A delivery robot rides hospital floors on two driven wheels, and each needs a tread. We build 400 wheels a year.

The tread goes on an aluminium hub. Measured from the wheel's axis and mid-plane, the hub's rim is 142 mm across and 36 wide. Round its middle runs a rib 158 across and 25 wide, pierced by ten plain 4 mm holes along the axis, on a circle of 150.

The axle stands 85 mm above the floor. A body cover hangs 22 mm outside the mid-plane.

Each wheel carries up to 400 N and passes on 30 N m at its peak, at up to 120 rpm. Grip matters: a stop needs a friction of about 0.5 on the level. The tread must not mark vinyl floors, and it meets wet disinfectant.

Grip, quiet running and clean floors point to polyurethane. I mould grey TPU straight over the hub, which is blasted and primed so that the tread bonds. The TPU must be a polyether grade, because polyester grades slowly break down in wet disinfectant. A pressed-on ring would rely on its fit alone.

The axle height sets the outside at 170 mm, which leaves 14 mm of tread on the rim and 6 over the rib. The tread is as wide as the rim, 36 mm, and so ends 4 mm short of the cover. Radii of 8 mm on both shoulders leave a flat 20 mm wide and ease the wheel over edges when it turns on the spot.

The melt closes round the rib and runs through its ten holes, so the tread is also locked by its shape. At peak torque the bond on the rim sees 30,000 / 71 = 423 N. Spread over 2π x 71 x 36 = 16,000 mm², that is 0.03 MPa.

The part in CadQuery (millimetres):

```python
"""Tyre."""

import cadquery as cq

WHEEL_D, WHEEL_W, TREAD = 170, 36, 14
HUB_RIB, TREAD_KEYS = (79, 25), (10, 75, 4)  # the tread is moulded round a rib (radius, width) and through its holes (count, radius, diameter)

HUB_R = WHEEL_D / 2 - TREAD
FACE, RIB_FACE = WHEEL_W / 2, HUB_RIB[1] / 2

# half section (radius, z), with the groove for the hub's rib
PROFILE = [
    (HUB_R - 0.8, -FACE),
    (WHEEL_D / 2, -FACE),
    (WHEEL_D / 2, FACE),
    (HUB_R - 0.8, FACE),
    (HUB_R, FACE - 0.8),
    (HUB_R, RIB_FACE),
    (HUB_RIB[0] - 1, RIB_FACE),
    (HUB_RIB[0], RIB_FACE - 1),
    (HUB_RIB[0], -RIB_FACE + 1),
    (HUB_RIB[0] - 1, -RIB_FACE),
    (HUB_R, -RIB_FACE),
    (HUB_R, -FACE + 0.8),
]

tyre = (
    cq.Workplane("XZ")
    .polyline(PROFILE)
    .close()
    .revolve(360, (0, 0), (0, 1))
    .edges("%CIRCLE")
    .edges(cq.selectors.RadiusNthSelector(-1))
    .fillet(8)
)

# keys through the holes of the rib
count, radius, d = TREAD_KEYS
keys = (
    cq.Workplane("XY")
    .polarArray(radius, 0, 360, count)
    .circle(d / 2)
    .extrude(RIB_FACE, both=True)
)

result = tyre.union(keys)
```
